Where the piston rod leaves a small air cylinder, this part seals the chamber and holds the rod's bearing. Datum: its upper face, which rests against the cylinder head; depths run down toward the piston.
- Body: 17 H8 seat, opening to 19 mm at a ledge 1.5 mm deep. The head must still seat firmly on the body.
- Ring seal to the body: four-lobed, 14 × 1.78 mm.
- Rod: 5.95 mm.
- Rod seal: cup type, 6 × 10 × 3 mm, lips toward the piston.
- Bearing sleeve: 9.95 mm barrel, 6.5 mm long overall, with a 14 × 1 mm flange at the upper face.
- The piston's bumper, 11 mm across, lands at a depth of 11.5 mm with up to 161 N.
- Air enters just below that depth, at up to 8 bar.
- 3,000 a year.

Everything here is round and concentric, so the guide is turned from 6061-T6 bar. The outside comes first. Then a collet holds that seat while the inside is bored, which keeps the rod in line with the cylinder.

The barrel is 16.92 mm and 11.5 mm long, down to where the bumper lands. Its flange is 18.8 mm across and 1.4 mm thick over a 1.5 mm ledge. The 0.1 mm gap lets the head seat on the body, and air pressure holds the guide up.

A 10 mm pocket, 9.8 mm deep, takes the cup seal and then the sleeve, with 0.3 mm to spare. A 14.2 mm recess receives the sleeve's flange. The 1.7 mm floor keeps the seal in from below and takes the bumper. Its 6.3 mm hole clears the rod, so only the sleeve guides.

The outer groove is 14.1 mm in diameter and leaves 1.45 mm for the 1.78 mm seal, a squeeze of about 19%.

The part in FreeCAD (millimetres):

```python
"""Rod guide. The origin is at the centre of its lower face, where the bumper lands; z runs up to the brief's datum, the upper face."""

import FreeCAD as App
import Part
from FreeCAD import Vector

SEAT_PLAY = 0.08  # leaves room for the anodising in the body's seat; the guide itself is bare
EDGE = 0.3
BODY_H = 42
BORE_FLOOR = 10.5
SEAT_D = 17
SPIGOT_H = 1.5
STROKE = 4.5
PISTON_H = 11.5
X_RING_CORD, SEAL_GROOVE_W = 1.78, 2.2  # AS568 section
WASHER_T = 1.5
BUMPER_T = 1
GUIDE_FLANGE_D, GUIDE_FLANGE_H, GUIDE_HOLE_D = 18.8, 1.4, 6.3  # 0.1 of end play lets the head seat on the body; the air holds the guide up
GUIDE_GROOVE_D, GUIDE_GROOVE_Z = 14.1, 2
CUP_OD = 10
CUP_FLOOR = 1.7
SLEEVE_RECESS_D = 14.2
SLEEVE_RECESS_DEPTH = 1.05
WASHER_Z = BORE_FLOOR + PISTON_H
BUMPER_Z = WASHER_Z + WASHER_T
GUIDE_Z = BUMPER_Z + BUMPER_T + STROKE
GUIDE_D, GUIDE_L = SEAT_D - SEAT_PLAY, BODY_H - SPIGOT_H - GUIDE_Z


def rims(part, *places):
    """The circular edges of a turned shape at the given (diameter, z)."""
    circles = [e for e in part.Edges if isinstance(e.Curve, Part.Circle)]
    return [e for e in circles if any(abs(2 * e.Curve.Radius - d) < 1e-4 and (e.Curve.Center - Vector(0, 0, z)).Length < 1e-4 for d, z in places)]


recess_floor = GUIDE_L - SLEEVE_RECESS_DEPTH
guide = Part.makeCylinder(GUIDE_D / 2, GUIDE_L)
flange = Part.makeCylinder(GUIDE_FLANGE_D / 2, GUIDE_FLANGE_H, Vector(0, 0, GUIDE_L - GUIDE_FLANGE_H))
guide = guide.fuse(flange).removeSplitter()
guide = guide.cut(Part.makeCylinder(SLEEVE_RECESS_D / 2, SLEEVE_RECESS_DEPTH, Vector(0, 0, recess_floor)))
guide = guide.cut(Part.makeCylinder(CUP_OD / 2, GUIDE_L - CUP_FLOOR, Vector(0, 0, CUP_FLOOR)))
guide = guide.cut(Part.makeCylinder(GUIDE_HOLE_D / 2, GUIDE_L))

groove_base = Vector(0, 0, GUIDE_GROOVE_Z)
groove = Part.makeCylinder(GUIDE_GROOVE_D / 2 + X_RING_CORD, SEAL_GROOVE_W, groove_base)
groove = groove.cut(Part.makeCylinder(GUIDE_GROOVE_D / 2, SEAL_GROOVE_W, groove_base))
guide = guide.cut(groove)
guide = guide.makeChamfer(EDGE, rims(guide, (GUIDE_D, 0), (CUP_OD, recess_floor)))

result = guide
Part.show(result)
```
